A metal finger slides off glass. The little finger of this prosthetic hand needs a soft, grippy skin over its outer part, fixed for good to the core.

The core is a plate 4.76 mm thick with edges rounded by 0.6 mm. Its outline is a belt round these circles (x, y, radius in mm, from the knuckle axis):

- convex: (0, 0, 5.5), (66, −25, 2.3), (54, −11.5, 4), (34, 1.5, 4)
- hollow, on the palm side: (32.5, −12, 8), (49, −19.5, 8)

Requirements:

- Leave the root free: a riveted plate there reaches x = 24.7.
- Add no more than 3 mm on any side, so that the glove still goes on.
- No sharp edge toward the glove.
- Fingertip force up to 30 N; daily sweat.
- The same skin for right and left hands.
- 1,000 a year.

Silicone grips smooth things and stands sweat. It is pressed round the core in the mould. Silicone does not hold on bare metal, so the core is first degreased and coated with a primer for silicone where the skin will lie; the skin then bonds as it cures, which spares a separate glueing step. The mould parts on the core's middle plane; the skin is the same on both faces, so one mould serves both hands.

The skin is 1.2 mm thick on every side (about 1 mm at the rounded edges), also over the tip, which makes the finger 7.16 mm thick. That is well inside the 3 mm allowed and leaves the core's curl as it is. The outer edges are rounded by 2.2 mm, so nearly the whole side is round toward the glove and only a strip of about 2.8 mm stays flat.

It starts at x = 28 on a cut that slants by 10°. Even at the back of the finger, where the slant brings it nearest the knuckle, it begins at about x = 27 and clears the riveted plate.

The cut leaves a step 1.2 mm high. With a square outer edge it would miss the need for no sharp edge toward the glove, so that edge is rounded by 0.6 mm all round the open end. This is half the skin's thickness, so the skin still ends bluntly on the core and not in a thin lip.

CAD program (FreeCAD, mm):

```python
"""Little cover."""

import math
import FreeCAD as App
import Part
from FreeCAD import Vector

CORE_T = 4.76
TUMBLED_R = 0.6


def polar(radius, angle, about=(0, 0)):
    return about[0] + radius * math.cos(math.radians(angle)), about[1] + radius * math.sin(math.radians(angle))


def bearing(start, end):
    return math.degrees(math.atan2(end[1] - start[1], end[0] - start[0]))


ROOT_R = 5.5
LITTLE_FINGER = [(0, 0, ROOT_R), (32.5, -12, -8), (49, -19.5, -8), (66, -25, 2.3), (54, -11.5, 4), (34, 1.5, 4)]
SKIN, COVER_EDGE, OPEN_EDGE = 1.2, 2.2, 0.6
COVER_START = {"index": (7, 0), "middle": (28, 10), "ring": (27, 5), "little": (28, 10), "thumb": (12, 0)}  # place and slant of the open end


def belt(circles, grow=0):
    """The outline of a belt laid anticlockwise round circles, grown all round."""
    rings = [((x, y), r + grow) for x, y, r in circles]
    normals = [bearing(a, b) - math.degrees(math.acos((ra - rb) / math.dist(a, b))) for (a, ra), (b, rb) in zip(rings, rings[1:] + rings[:1])]
    edges = []
    for k, (centre, r) in enumerate(rings):
        before, after, (ahead, r_ahead) = normals[k - 1], normals[k], rings[(k + 1) % len(rings)]
        wrap = (after - before) % 360 if r > 0 else -((before - after) % 360)
        arc = [Vector(*polar(r, before + wrap * part, centre), 0) for part in (0, 0.5, 1)]
        edges.append(Part.Arc(*arc).toShape())
        edges.append(Part.LineSegment(arc[-1], Vector(*polar(r_ahead, after, ahead), 0)).toShape())
    return Part.Face(Part.Wire(edges))


def flat_piece(outline, thickness, edge):
    """A plate about its middle plane, with its outline's edges rounded."""
    plate = outline.translated(Vector(0, 0, -thickness / 2)).extrude(Vector(0, 0, thickness))
    rims = [e for e in plate.Edges if abs(abs(e.CenterOfMass.z) - thickness / 2) < 1e-4]
    return plate.makeFillet(edge, rims)


outline = LITTLE_FINGER
open_end = COVER_START["little"]

start, slant = open_end
cover = flat_piece(belt(outline, SKIN), CORE_T + 2 * SKIN, COVER_EDGE)
kept = Part.makeBox(100, 200, 20, Vector(start, -100, -10))
kept.rotate(Vector(start, 0, 0), Vector(0, 0, 1), slant)
cover = cover.common(kept)
end_face = min(cover.Faces, key=lambda f: f.CenterOfMass.x)
cover = cover.makeFillet(OPEN_EDGE, end_face.Edges)  # the open end's rim, toward the glove
cover = cover.cut(flat_piece(belt(outline), CORE_T, TUMBLED_R))

result = cover
Part.show(result)
```
